One side of a machining slide needs a fixed guard against chips and coolant, from its front end to about 400 mm back. Distances are back from the front, out from the centre plane and up from the table. A moving cover passes with its side 105 out; the lower edge of its skirt is 53 up where it passes the rear arm. The guard is carried at three places. A bracket's face looks rearward at 17.5 back, 105 to 122 out and 2 to 40 up; the bracket is welded to the guard before the powder coat. An arm's upright face at 107 out has M4 threads at 210 and 228 back, 60 up. A rear arm's flat top, 49 up and 90 to 104 out, has M4 threads at 320 and 338 back, 96 out. A hand may press down with 200 N at 390 back, 122 out. Sixty a year.

I make it from one 2 mm sheet, laser-cut, bent, welded to the bracket and then powder coated. The wall stands 107 mm out, 2 mm from the moving cover, and a 30 mm top turns outward from it. At the front the sheet runs down to 1 mm above the table and turns outward, which gives the bracket a flat face to lie on.

The rear arm lies under the cover's skirt, so a 30 mm wide tab bends inward beneath it, 2 mm below the skirt's edge. This tab decides the material. The hand acts 18 mm outside the arm's edge, and the middle arm holds down with 110 N at 3 mm. Together that is 3.9 N m on 30 × 2² / 6 = 20 mm³, or 197 MPa. Soft DC01 might stay bent; S355 will not. At the top's outer rear corner the same hand would reach 352 MPa, so that corner is to be tested.

Holes of 5.5 mm for the M4 screws let the wall be set parallel to the cover. Apart from these and the 5 mm bend relief at the front corner, top and wall are closed. A window 181 mm long, 15 mm wide in the top and 20 mm deep in the wall, or a notch 24 mm long, 26 mm wide and 8 mm deep, would let through the chips and coolant that the guard is to stop.

CAD program (CadQuery, mm):

```python
"""Near guard.

Origin: where the top, the inner face of the wall and the front meet, which is 17.5 back, 107 out and 88 up. x points forward, -y outward and z up.
"""

import cadquery as cq

CLEARANCE = {4: 4.5, 5: 5.5, 6: 6.6, 8: 9, 10: 11}
SHEET, BEND_R = 2, 2
BEND_OUT = SHEET + BEND_R
GUARD_X, GUARD_Y, GUARD_TOP, GUARD_L, GUARD_W, GUARD_DEPTH = -17.5, 107, 88, 392, 30, 34
GUARD_END_DEPTH, GUARD_END_L, GUARD_END_GAP = 87, 18, 0.5
ARM_X = -219
ARM_W = 30
ARM_SCREW_PITCH = 18
GUARD_SCREW_Z = 60
TAIL_ARM_X = -329
TAIL_ARM_TOP = 49
TAIL_TAB_Y = 90
TAIL_SCREW_Y = 96


def angle_section(plane, origin, u, v):
    """A bent sheet's section: outer corner at the origin, legs to u and to v."""
    su, sv = u / abs(u), v / abs(v)
    a, b = SHEET * su, SHEET * sv
    return (
        cq.Workplane(plane, origin=origin)
        .moveTo(u, 0)
        .lineTo(BEND_OUT * su, 0)
        .tangentArcPoint((0, BEND_OUT * sv), relative=False)
        .lineTo(0, v)
        .lineTo(a, v)
        .lineTo(a, BEND_OUT * sv)
        .tangentArcPoint((BEND_OUT * su, b), relative=False)
        .lineTo(u, b)
        .close()
    )


GUARD_CORNER = BEND_OUT + 1  # relief where two bends meet

guard = angle_section("YZ", (0, 0, 0), -GUARD_W, -GUARD_DEPTH).extrude(-GUARD_L)
guard = guard.cut(
    cq.Workplane(origin=(-GUARD_CORNER, -GUARD_CORNER, -GUARD_DEPTH))
    .box(GUARD_CORNER, GUARD_CORNER, GUARD_DEPTH, centered=False)
)

# the deep front end, bent outward from the wall
guard = guard.union(
    angle_section("XY", (0, 0, -GUARD_CORNER), -GUARD_END_L, -GUARD_W)
    .extrude(-(GUARD_END_DEPTH - GUARD_CORNER))
)
guard = guard.union(
    cq.Workplane(origin=(-SHEET, -GUARD_W, -GUARD_CORNER))
    .box(SHEET, GUARD_W - GUARD_CORNER, GUARD_CORNER - SHEET - GUARD_END_GAP, centered=False)
)
guard = guard.cut(
    cq.Workplane("XZ", origin=(ARM_X - GUARD_X, 0, GUARD_SCREW_Z - GUARD_TOP))
    .rarray(ARM_SCREW_PITCH, 1, 2, 1)
    .circle(CLEARANCE[5] / 2)
    .extrude(SHEET)
)

# the tab that lies on the tail arm
guard = guard.union(
    angle_section(
        "YZ",
        (TAIL_ARM_X - GUARD_X, -SHEET, TAIL_ARM_TOP - GUARD_TOP),
        GUARD_Y - TAIL_TAB_Y + SHEET,
        GUARD_TOP - GUARD_DEPTH - TAIL_ARM_TOP,
    )
    .extrude(ARM_W / 2, both=True)
)
guard = guard.cut(
    cq.Workplane("XY", origin=(TAIL_ARM_X - GUARD_X, GUARD_Y - TAIL_SCREW_Y, TAIL_ARM_TOP - GUARD_TOP))
    .rarray(ARM_SCREW_PITCH, 1, 2, 1)
    .circle(CLEARANCE[5] / 2)
    .extrude(SHEET)
)

result = guard
```
